We need the layer between a finger's air bags and the knit glove under them. Everything on that finger is sewn or tied through it.

With the knuckle at zero and forward positive, the bags are tied down from -27 to 95 mm and are 25 mm wide. A film bend sensor, 6.4 mm wide and 0.4 mm thick, lies on the centreline from -27 to 24 mm. Its first 7 mm wear a sleeve 7 mm wide and 1 mm thick, and its wires leave toward the wrist. The sensor must not be squeezed or dragged along.

The back of the finger gets longer as it curls, and this layer has to follow. It is worn against a sweaty glove. The year's need is 100.

Since the layer must lengthen with the finger, it is a band of stretch knit, cut flat on the laser as one strip, 122 mm long.

At 26 mm wide it reaches 0.5 mm past the bags on each side, so their welded edges rest on knit. It is 1 mm thick, the same as the sensor's sleeve, which therefore doesn't stand up under the bag.

The sensor lies in a slot cut right through the band. The slot is 8 mm wide, which leaves 0.8 mm on each side of the film, and it runs to 24.8 mm, 0.8 mm past the film's end. The knit can stretch past the film without pulling on it. The slot is open at the root, so the wires come straight out, and its inner end is round. The strip's corners have a 1 mm radius.

The part in OpenSCAD (millimetres):

```openscad
// Long backing.

$fn = 96;

PITCH = 17; // from ridge to ridge
TIP_TAB = 10; // from the last trough to the tip
// a band of stretch knit, which grows with the back of the finger as it curls
BACKING_W = 26;
BACKING_T = 1;
CORNER_R = 1;
SENSOR_L = 51;
SENSOR_W = 6.4;
SENSOR_PLAY = 0.8;
root = 27;
ridges = 5;
tip = ridges * PITCH + TIP_TAB;

module slot_overall(length, width) {
    hull()
        for (side = [-1, 1])
            translate([side * (length - width) / 2, 0])
                circle(d = width);
}

module outline() {
    offset(r = CORNER_R)
        offset(delta = -CORNER_R)
            translate([-root, 0])
                difference() {
                    translate([0, -BACKING_W / 2])
                        square([root + tip, BACKING_W]);
                    slot_overall(2 * (SENSOR_L + SENSOR_PLAY), SENSOR_W + 2 * SENSOR_PLAY);
                }
}

module backing() {
    linear_extrude(BACKING_T)
        outline();
}

backing();
```
